Foam blocks 113 mm thick are fixed to a 12 mm plastic side plate of an underwater vehicle, and a tight screw would crush them. Each block has one 14 mm hole square to the plate; an M6 x 30 screw comes through the plate from the far side with a 1.6 mm washer under its head, and no other screw holds the block, which pulls upward with about 9 N in sea water. A deck lies on top of the block and keeps it from turning. Behind the block, only 3.5 mm is free before the next piece, and 120 pieces are needed a year.

The screw's force must bypass the foam. The sleeve is therefore as long as the block is thick, 113 mm, so that its tip seats on the plate while a head holds the foam.

The 13.8 mm shank slides into the 14 mm hole. The head is 30 mm across, to spread its pressure on soft foam, and 3 mm thick, which fits the 3.5 mm behind the block.

The screw enters by 30 − 12 − 1.6 = 16.4 mm, so the M6 thread is 20 mm deep. The shank stands out from the plate like a bracket. If the deck takes none of the pull, 9 N at half its length gives 0.5 N m, about 2 MPa at the threaded end.

Acetal carries that easily, doesn't corrode and adds little weight in water. The sleeve is tapped first, then turned against the tailstock, because so slender a shank would bend away from the tool.

CAD program (build123d, mm):

```python
"""Float sleeve, drawn upright: its tip, which seats on the plate, is at z = 0, and its head is at the bottom. In the vehicle it lies level."""

from build123d import *

PITCH = {2: 0.4, 2.5: 0.45, 3: 0.5, 4: 0.7, 5: 0.8, 6: 1, 8: 1.25, 10: 1.5, 12: 1, 14: 1.5, 24: 1.5, 36: 2}
FLOAT_W = 113
SLEEVE_D = 13.8
SLEEVE_HEAD_D = 30
SLEEVE_HEAD = 3
SLEEVE_THREAD = 20
LEAD_IN = 0.5
UNDER = (Align.CENTER, Align.CENTER, Align.MAX)


def bore(places, diameter, depth):
    with Locations(*places):
        Cylinder(diameter / 2, depth, align=UNDER, mode=Mode.SUBTRACT)


def tapped(places, size, depth, drilled=0):
    bore(places, size, depth)
    if drilled:
        bore(places, size - PITCH[size], drilled)


length = FLOAT_W

with BuildPart() as part:
    Cylinder(SLEEVE_D / 2, length, align=UNDER)
    with Locations((0, 0, -length)):
        Cylinder(SLEEVE_HEAD_D / 2, SLEEVE_HEAD, align=UNDER)
    chamfer(part.edges().group_by(Axis.Z)[-1], LEAD_IN)
    if length > SLEEVE_THREAD + 5:
        tapped([Pos()], 6, SLEEVE_THREAD, SLEEVE_THREAD + 3)
    else:
        tapped([Pos()], 6, length + SLEEVE_HEAD)

result = part.part
```
